Design the soft outer covering for the handle half of a steering wheel lock. It protects leather rims and hides the steel. Distances run along the tube toward the handle, from the lock's catch axis.

The tube is 16 mm across and ends at 361. Beside it, 7.5 mm off axis, is a hook of 8 x 14 mm bar with 3.5 mm edge radii. It runs straight from 148 back to 85, bends 175° at 22 mm centreline radius, then runs 46 mm free. Its straight part is cut out to sit on the tube and is welded there along both edges. Rims are 28 to 38 mm thick.

The housing's barrel ends at 41. It has eight round ribs of 4.4 mm radius, centred 5.9 mm off axis, with 1.2 mm blends between. Two of the ribs lie in the hook's plane. Close that joint.

A rubbery grip with a 20.9 mm bore covers 280 to 361. It has an internal groove 0.6 mm deep, of 2 mm radius, at 298. It must not creep off at 80 °C under a 40 N pull. Make 100,000 a year.

Soft PVC is moulded over the assembled tube, hook and housing, with the mould parted in the plane of the hook. It needs no fastening, because it encloses the bent bar.

Round the tube the coat grows from 19 mm at the housing to 21.5 mm at the grip. The grip therefore stretches by 0.6 mm, and a 0.6 mm ridge at 298 fills its groove and resists creep.

Over the housing's last 13 mm the coat becomes a collar 1.2 mm thick. It follows the ribs, so it covers the joint and can't turn on the barrel.

The hook's cover measures 12.5 x 17.5 mm with 6 mm edges, which puts 2.25 mm of vinyl between steel and rim, and 2.5 mm over the tip. The price is room: the steel bend is 36 mm wide inside, the coated one 31.5 mm. Rims thicker than that depend on their padding. A 3 mm blend joins hook and tube covers.

The part in CadQuery (millimetres):

```python
"""Body coat."""

from math import cos, pi, radians, sin, sqrt

import cadquery as cq

TUBE_D = 16
TUBE_REAR = 361
HOOK_T, HOOK_H, HOOK_EDGE = 8, 14, 3.5  # round-edged flat bar
HOOK_X, HOOK_START, HOOK_WELDED, HOOK_R, HOOK_ANGLE, HOOK_FREE = 7.5, 148, 63, 22, 175, 46
COAT_D, COAT_REAR_D, COLLAR_COAT, COLLAR_FRONT, COLLAR_REAR = 19, 21.5, 1.2, 28, 42.5
HOOK_COAT_T, HOOK_COAT_H, HOOK_COAT_EDGE, TIP_COAT = 12.5, 17.5, 6, 2.5
HOOK_BLEND = 3
BEAD_Y, BEAD_L, BEAD_H = 108, 6, 0.6  # the swell over the hook's weld
GRIP_Y = 280
RIDGE_AT, RIDGE_H, RIDGE_R = 18, 0.6, 2  # a ridge round the coat keeps the grip on in a hot car
RIBS, VALLEY, BARREL_R, BARREL_RIB, BARREL_FRONT, BARREL_REAR = 8, 1.2, 10.3, 4.4, -41, 41


def across(y):
    """The plane across the bar at y, looking toward the grip."""
    return cq.Plane(origin=(0, y, 0), xDir=(1, 0, 0), normal=(0, 1, 0))


def polar(r, angle):
    return r * cos(angle), r * sin(angle)


def ribbed(y, crest, rib, length):
    """A bar of round ribs with blended valleys, from y toward the grip."""
    centre_r = crest - rib
    half = pi / RIBS
    valley_r = centre_r * cos(half) + sqrt((rib + VALLEY) ** 2 - (centre_r * sin(half)) ** 2)

    def blend(rib_angle, valley_angle):
        """Where a rib meets the blend of the valley beside it."""
        cx, cy = polar(centre_r, rib_angle)
        vx, vy = polar(valley_r, valley_angle)
        t = rib / (rib + VALLEY)
        return cx + (vx - cx) * t, cy + (vy - cy) * t

    outline = cq.Workplane(across(y)).moveTo(*blend(0, -half))
    for i in range(RIBS):
        a = 2 * half * i
        outline = outline.threePointArc(polar(crest, a), blend(a, a + half))
        outline = outline.threePointArc(polar(valley_r - VALLEY, a + half), blend(a + 2 * half, a + half))
    return outline.close().extrude(length)


def ridge(y, d):
    """A round ridge on a cylinder of that diameter."""
    return (
        cq.Workplane("XY")
        .moveTo(d / 2 + RIDGE_H - RIDGE_R, y)
        .circle(RIDGE_R)
        .revolve(360, (0, 0, 0), (0, 1, 0))
    )


def hook_path(extra=0):
    bend_x, bend_y = HOOK_X + HOOK_R, HOOK_START - HOOK_WELDED

    def on_bend(angle):
        x, y = polar(HOOK_R, radians(180 + angle))
        return bend_x + x, bend_y + y

    return (
        cq.Workplane("XY")
        .moveTo(HOOK_X, HOOK_START + extra)
        .lineTo(HOOK_X, bend_y)
        .threePointArc(on_bend(HOOK_ANGLE / 2), on_bend(HOOK_ANGLE))
        .polarLine(HOOK_FREE + extra, HOOK_ANGLE - 90)
        .wire()
    )


def bent(path, thick, high, edge, end_radius=0):
    """A flat bar with round edges, along a level path that sets out toward the front."""
    start = path.val().startPoint().toTuple()
    end = path.val().endPoint().toTuple()
    section = cq.Sketch().rect(thick, high).vertices().fillet(edge)
    bar = cq.Workplane("XZ", origin=start).placeSketch(section).sweep(path, transition="transformed")
    if end_radius:
        ends = cq.selectors.NearestToPointSelector(start) + cq.selectors.NearestToPointSelector(end)
        bar = bar.faces(ends).edges().fillet(end_radius)
    return bar


def body_coat_outside():
    coat = (
        cq.Workplane("XY")
        .polyline([(0, COLLAR_FRONT), (COAT_D / 2, COLLAR_FRONT), (COAT_D / 2, COLLAR_REAR), (COAT_REAR_D / 2, GRIP_Y),
                   (COAT_REAR_D / 2, TUBE_REAR), (0, TUBE_REAR)])
        .close()
        .revolve(360, (0, 0, 0), (0, 1, 0))
        .union(bent(hook_path(TIP_COAT), HOOK_COAT_T, HOOK_COAT_H, HOOK_COAT_EDGE, end_radius=3))
    )
    # the seam where the hook's coat leaves the tapered tube coat
    seam = cq.selectors.BoxSelector(
        (-COAT_D, HOOK_START - HOOK_WELDED - HOOK_R - 3, -COAT_D),
        (COAT_D, HOOK_START + TIP_COAT + 1, COAT_D),
    )
    coat = coat.faces("%CONE").edges(seam).fillet(HOOK_BLEND)

    bead = cq.Workplane("XY").moveTo(HOOK_X, BEAD_Y + BEAD_L / 2).lineTo(HOOK_X, BEAD_Y - BEAD_L / 2).wire()
    collar = (
        ribbed(COLLAR_FRONT, BARREL_R + COLLAR_COAT, BARREL_RIB + COLLAR_COAT, COLLAR_REAR - COLLAR_FRONT)
        .faces(">Y")
        .edges()
        .fillet(1)
    )
    return (
        coat
        .union(bent(bead, HOOK_COAT_T + 2 * BEAD_H, HOOK_COAT_H + 2 * BEAD_H, HOOK_COAT_EDGE + BEAD_H, end_radius=2.5))
        .union(ridge(GRIP_Y + RIDGE_AT, COAT_REAR_D))
        .union(collar)
    )


def make_body_coat():
    tube = cq.Workplane(across(0)).circle(TUBE_D / 2).extrude(TUBE_REAR)
    return (
        body_coat_outside()
        .cut(ribbed(BARREL_FRONT, BARREL_R, BARREL_RIB, BARREL_REAR - BARREL_FRONT))
        .cut(tube)
        .cut(bent(hook_path(), HOOK_T, HOOK_H, HOOK_EDGE))
    )


result = make_body_coat()
```
